Two angular-contact bearings, 20 x 47 x 14 mm, sit back to back on a 20 mm shaft and steady a washing disc that is loaded at its rim. Side by side their load centres would lie 42 mm apart, and at least 45 mm is wanted. This part keeps the inner rings apart; a second ring, made to suit it, does the same between the outer rings. The inner rings are 28.6 mm in diameter at their faces. A lock nut squeezes the stack with up to 5 kN, in grease that may take up some seawater. The need is 120 a year.

Every millimetre of spacer moves the load centres apart by the same amount, so 8 mm gives 50 mm. What matters most is that this ring and its partner are equally long: any difference adds to or takes from the bearings' preload. The two are therefore ground to length together, after being turned and parted from 316 tube.

The bore is 20.1 mm, an easy slide on the shaft, since the ring needs no exact centring. The outside is 26 mm, which stays inside the 28.6 mm inner rings and clear of the balls. Chamfers of 0.3 mm keep burrs off the ground faces. The bearings' own bore corners are rounded by about 1 mm, so the faces touch from 22 to 25.4 mm in diameter. That leaves about 127 mm² of contact, on which 5 kN presses with about 40 MPa, little for 316, and the ring shortens by about 0.001 mm.

The part in CadQuery (millimetres):

```python
"""Bearing spacer."""

import cadquery as cq

SPACER_L = 8
SPACER_RI, SPACER_RO = 10.05, 13  # radii
CHAMFER = 0.3

result = (
    cq.Workplane("XY")
    .circle(SPACER_RO)
    .circle(SPACER_RI)
    .extrude(SPACER_L)
    .faces("<Z or >Z")
    .edges()
    .chamfer(CHAMFER)
)
```
